Below the lower drawer of our delivery robot a slot remains between the moving front and the base's rim. Close it with a fixed strip that continues the body's painted-look surface.

Take heights from the floor plate's top. The rim ends at 10 mm, with a radius of 238.5 mm. The drawer front's lower edge is at 23 mm over the middle 170 mm and rises towards the sides by about 1 in 7; it slides out straight over the strip and wants 2 mm of air. The neighbouring side shells begin 148.3 mm from the middle. The body's surface runs in straight lines from a circle of 238 mm radius at the rim up to the belt, 297 mm above the floor plate; there it is a rounded rectangle, 368 mm wide, with its gently curved front 190 mm ahead of the base's axis. Two M4 threaded pillars, 12 mm high, stand 83 mm left and right of the middle and 205 mm ahead of the base's axis.

Drinks drip on it, cloths wipe it, and a shoe may nudge it. 2,000 a year.

Colour and surface have to match the body around it, so it is moulded in the same kind of plastic, PC-ABS, with a 3 mm wall. A bent metal strip would need paint and wouldn't follow the curve, which changes from the round rim towards the flatter body.

The strip is 295.4 mm long and leaves 0.6 mm to the rim and to each side shell. Its top edge follows the drawer front at 2 mm. That makes it about 10 mm high in the middle and nearly twice that at the ends.

A level shelf runs along the back of the wall and lies on the pillars. Screws go in from above before the drawer is fitted. Their heads and the ribs beside them end less than 18 mm above the floor plate, safely under the drawer's edge at 23.

The mould opens forward, and the shelf and its ribs lie along that pull. The 4.5 mm holes stand across it and are drilled in a jig afterwards.

A plain wall on two lugs is too weak for a shoe. Each end would stand 57 mm beyond its lug with nothing behind it: 17 N there, on a section of 11.4 × 3² / 6 = 17 mm³, give 57 MPa, about the yield of PC-ABS, and 10 N from a cloth already bend the end back by 10 mm or more. So the shelf is about 20 mm deep and 1.8 mm thick at the wall. 50 N halfway up an end, 65 mm from its screw, then meet a section of about 145 mm³ beside the screw's hole: that gives 22 MPa, and the end moves by about 3 mm.

Towards the ends the shelf is cut off straight, 174 mm ahead of the base's axis. The drawer's pinion turns behind one of them, up to 169 mm ahead, and a nudged end mustn't touch it.

Over the pillars the shelf is only 1.5 mm thick. A 3 mm seat would grow to 3.3 mm where it meets the 3 mm wall, and leave sink marks on the front; one that thins only at the wall would lock in the mould. Instead a rib, 1.8 mm thick at the wall, stands 4 mm up on either side of each screw. With the shelf between them, two ribs have a section of about 24 mm³, as much as a plain lug's 16 × 3² / 6.

The model, in CadQuery:

```python
"""Sill. The strip under the lower drawer front.

Heights z count from the ground, with the floor plate's top at 337; the base's axis is at x = y = 0, and the front looks to -y.
"""

import math
from functools import cache
import cadquery as cq

WALL = 3
SEAM = 0.6
DRAFT = 0.6
DOOR_GAP = 2
RIM_R, RIM_Z = 238.5, 347
BELT_Z, BELT_H = 649, 30
BELT_LOW, BELT_HIGH = BELT_Z - BELT_H / 2, BELT_Z + BELT_H / 2
WAIST = (184, -190, 178)  # half width, front, back
CROWN_R, FRONT_CORNER, REAR_CORNER = 1200, 28, 55
DOOR_X = 168
SILL_X = 148
FLOOR_TOP = 337
SILL_STANDOFF = 12
SHELF_R, SHELF_BACK = 214, -174  # inner radius, and the straight cut that keeps the ends clear of the drawer's pinion
SHELF_T, RIB_H = 1.5, 4  # thickness over the pillars, which the draft brings to 1.8 at the wall
CLEAR = {3: 3.4, 4: 4.5, 5: 5.5, 6: 6.6}
SIDES = (1, -1)


def both(*points):
    """The points and their mirror images across the robot's middle."""
    return [(s * p[0], *p[1:]) for s in SIDES for p in points]


def round_the_front(radius, *angles):
    return both(*[(radius * math.sin(math.radians(a)), -radius * math.cos(math.radians(a))) for a in angles])


SILL_SCREWS = round_the_front(221, 22)


def tan(degrees):
    return math.tan(math.radians(degrees))


def plan_points(inset):
    """The right half of the upper body's plan at the belt: front middle, front corner (3), rear corner (3)."""
    half, front, back = WAIST
    turn = math.asin((half - FRONT_CORNER) / (CROWN_R - FRONT_CORNER))
    fore = cq.Vector(half - FRONT_CORNER, front + CROWN_R - (CROWN_R - FRONT_CORNER) * math.cos(turn))
    aft = cq.Vector(half - REAR_CORNER, back - REAR_CORNER)

    def spoke(a, r):
        return cq.Vector(math.sin(a), -math.cos(a)) * (r - inset)

    return [
        cq.Vector(0, front + inset),
        *[fore + spoke(a, FRONT_CORNER) for a in (turn, turn / 2 + math.pi / 4, math.pi / 2)],
        *[aft + spoke(math.radians(a), REAR_CORNER) for a in (90, 135, 180)],
    ]


@cache
def lower_skin(inset=0):
    """Straight rulings from the round rim up to the belt's rounded rectangle."""

    def samples(by):
        p = plan_points(by)
        back = cq.Vector(0, p[6].y)
        runs = [
            (cq.Edge.makeThreePointArc(cq.Vector(-p[1].x, p[1].y), p[0], p[1]), (0.6, 0.72, 0.82, 0.9, 0.96)),
            (cq.Edge.makeThreePointArc(*p[1:4]), (0, 0.25, 0.5, 0.75)),
            (cq.Edge.makeLine(p[3], p[4]), (0, 0.05, 0.15, 0.3, 0.5, 0.7, 0.85, 0.94)),
            (cq.Edge.makeThreePointArc(*p[4:7]), (0, 0.25, 0.5, 0.75)),
            (cq.Edge.makeLine(p[6], back), (0, 0.15, 0.4, 0.7)),
        ]
        right = [edge.positionAt(t) for edge, steps in runs for t in steps]
        return [back, *[cq.Vector(-q.x, q.y) for q in reversed(right)], p[0], *right]

    turns = [-math.pi] + [math.atan2(p.x, -p.y) for p in samples(0)[1:]]
    pairs = [
        (cq.Vector(math.sin(a), -math.cos(a)) * (RIM_R - 0.5 - inset), p)
        for a, p in zip(turns, samples(inset))
    ]

    def section(z):
        k = (z - RIM_Z) / (BELT_LOW - RIM_Z)
        points = [a + (b - a) * k + cq.Vector(0, 0, z) for a, b in pairs]
        edge = cq.Edge.makeSpline(points, periodic=True, parameters=turns + [math.pi])
        return cq.Wire.assembleEdges([edge])

    return cq.Workplane(obj=cq.Solid.makeLoft([section(RIM_Z - 45), section(BELT_LOW + 30)], True))


def lower_door():
    """The room for the lower drawer front, with the gap around it."""
    return (
        cq.Workplane("XZ", origin=(0, -50, 0))
        .polyline([
            (-85, 359), (85, 359), (DOOR_X, 371), (DOOR_X, BELT_HIGH + 20),
            (-DOOR_X, BELT_HIGH + 20), (-DOOR_X, 371),
        ])
        .close()
        .offset2D(DOOR_GAP / 2, "intersection")
        .extrude(250)
        .faces("<Z").edges("|Y").fillet(200 + DOOR_GAP / 2)
    )


def shelf(z):
    """Stiffens the wall's back and lies on the pillars; it thins away from the wall, to leave the mould."""
    seat, root = math.hypot(*SILL_SCREWS[0]), RIM_R - WALL + 0.5  # the root lies inside the wall

    def rise(r):
        return (r - seat) * tan(DRAFT)

    ring = (
        cq.Workplane("XZ")
        .polyline([
            (SHELF_R, z - rise(SHELF_R)), (root, z - rise(root)),
            (root, z + SHELF_T + rise(root)), (SHELF_R, z + SHELF_T + rise(SHELF_R)),
        ])
        .close()
        .revolve(360, (0, 0, 0), (0, 1, 0))
    )
    front = cq.Workplane("XY", origin=(0, -300, z - 5)).box(
        2 * (SILL_X - 1), SHELF_BACK + 300, 10, centered=(True, False, False)
    )
    return ring.intersect(front)


def rib(x, y, z):
    """A drafted rib on the shelf that runs out to the wall along the mould's pull."""
    top = z + SHELF_T + RIB_H
    side = (
        cq.Workplane("YZ", origin=(x - 5, 0, 0))
        .polyline([(y + 3, z + 1), (y + 3, top), (y - 40, top + 40 * tan(DRAFT)), (y - 40, z + 1)])
        .close()
        .extrude(10)
    )
    return (
        cq.Workplane("XY", origin=(0, 0, z))
        .polyline([
            (x + s * (SHELF_T / 2 + run * tan(DRAFT)), y - run)
            for s, run in ((-1, -5), (1, -5), (1, 45), (-1, 45))
        ])
        .close()
        .extrude(10)
        .intersect(side)
        .intersect(lower_skin(WALL / 2))
    )


shelf_z = FLOOR_TOP + SILL_STANDOFF

strip = cq.Workplane("XY", origin=(0, -175, RIM_Z + SEAM)).box(
    2 * SILL_X - SEAM, 250, 400 - RIM_Z - SEAM, centered=(True, True, False)
)
part = lower_skin().intersect(strip).cut(lower_skin(WALL)).cut(lower_door())
part = part.union(shelf(shelf_z))

# ribs on either side of each screw
for x, y in SILL_SCREWS:
    for s in SIDES:
        part = part.union(rib(x + s * 7, y, shelf_z))

screw_holes = (
    cq.Workplane("XY", origin=(0, 0, shelf_z - 6))
    .pushPoints(SILL_SCREWS)
    .circle(CLEAR[4] / 2)
    .extrude(12)
)
result = part.cut(screw_holes)
```
